Holder for a plastic wear pad that steadies the sliding stage of a mast sideways.
- Datum: top end of the fixed mast channel, at the front edge of its flat outer face. The face is 101.6 mm deep.
- The channel has two M10 threads 25 mm below its top, at 24.8 and 76.8 mm from the front edge.
- The pad lies just above the channel's end and points inward. Its two M5 threads are 11 mm above the top, at 35.8 and 65.8 mm.
- Sideways force on the pad: about 3.5 kN outward, at full lift with an off-centre load.
- On one side of the mast, a switch with an M6 stud stands on the holder, 22 mm above the channel's top and 50.8 mm from the front edge.
- The pad must come off without dismantling the mast.
- 240 a year, for both sides.

The pad sits above the end of the channel, so its holder is a plate that overlaps the channel and stands up past it. It is laser-cut from 12.7 mm S355, 101.6 mm wide like the channel and 72 mm high: 50 mm overlap the channel and 22 mm rise above.

The pad pushes 36 mm above the bolt row. With the two 11 mm bolt holes taken off, the plate bends there at 3,500 × 36 / (79.6 × 12.7² / 6) = 59 MPa. The lower edge lies 25 mm below the bolts, which then pull 3.5 × 61 / 25 = 8.5 kN between them, light work for two M10.

Two 5.5 mm holes hold the pad from outside, so block and pad come off together sideways. The top edge has an M6 thread for the switch. Both sides get it, although only one uses it, so that a single part fits left and right.

The model, in build123d:

```python
"""Guide block, drawn flat in the mast's side view: x runs to the rear and y up. The brief's datum, the channel's top at its front edge, lies at x = -24.8, y = 1860."""

import math
from functools import cache
from build123d import *

T13 = 12.7
PITCH = {3: 0.5, 4: 0.7, 5: 0.8, 6: 1, 8: 1.25, 10: 1.5, 12: 1.75, 16: 2}
CLEAR = {3: 3.4, 4: 4.5, 5: 5.5, 6: 6.6, 8: 9, 10: 11, 12: 13.5, 16: 17.5}
CHANNEL = 101.6
MAST_X = 26
MAST_BACK = MAST_X + CHANNEL / 2
GUIDE_BOLTS, WEAR_SCREWS = [(0, 1835), (52, 1835)], [(11, 1871), (41, 1871)]


def profile(points):
    """A face through corners (x, y), or (x, y, radius) where the corner is rounded."""
    corners, runs = [Vector(*p[:2]) for p in points], []
    for k, (p, here) in enumerate(zip(points, corners)):
        if len(p) < 3 or not p[2]:
            runs.append([here])
            continue
        back, on = (corners[k - 1] - here).normalized(), (corners[(k + 1) % len(corners)] - here).normalized()
        half = math.radians(back.get_angle(on)) / 2
        runs.append([here + back * (p[2] / math.tan(half)), here + (back + on).normalized() * (p[2] / math.sin(half) - p[2]), here + on * (p[2] / math.tan(half))])
    edges = []
    for run, after in zip(runs, runs[1:] + runs[:1]):
        if len(run) == 3:
            edges.append(Edge.make_three_point_arc(*run))
        if (after[0] - run[-1]).length > 1e-6:
            edges.append(Edge.make_line(run[-1], after[0]))
    face = Face(Wire(edges))
    return face if face.normal_at().Z > 0 else -face


def rect(x0, x1, y0, y1, r=0):
    return profile([(x0, y0, r), (x1, y0, r), (x1, y1, r), (x0, y1, r)])


def facing(point, way):
    """A place on a face: its z points out of the metal."""
    return Location(Plane(point, z_dir=way))


def holes(d, points, plane=Plane.XY, reach=60):
    """Holes square through a plate that lies on the plane."""
    with Locations(*[plane.location * Pos(*p) for p in points]):
        Cylinder(d / 2, 2 * reach, mode=Mode.SUBTRACT)


def turned(points, at=(Pos(),), mode=Mode.ADD):
    """Revolves a half section of (radius, z) about z."""
    body = Solid.revolve(Plane.XZ * profile(points), 360, Axis.Z)
    add([place * body for place in at], mode=mode)


def tapped(d, depth, places):
    """Blind threads, drilled three pitches deeper."""
    core, floor = round(d - PITCH[d], 1) / 2, depth + 3 * PITCH[d]
    turned([(0, 0), (d / 2, 0), (d / 2, -depth), (core, -depth), (core, -floor), (0, -floor - 0.6 * core)], places, Mode.SUBTRACT)


@cache
def make_guide_block():
    with BuildPart() as p:
        extrude(rect(MAST_X - CHANNEL / 2, MAST_BACK, 1810, 1882, 4), T13)
        holes(CLEAR[10], GUIDE_BOLTS)
        holes(CLEAR[5], WEAR_SCREWS)
        tapped(6, 12, [facing((MAST_X, 1882, T13 / 2), (0, 1, 0))])
    return p.part


result = make_guide_block()
```
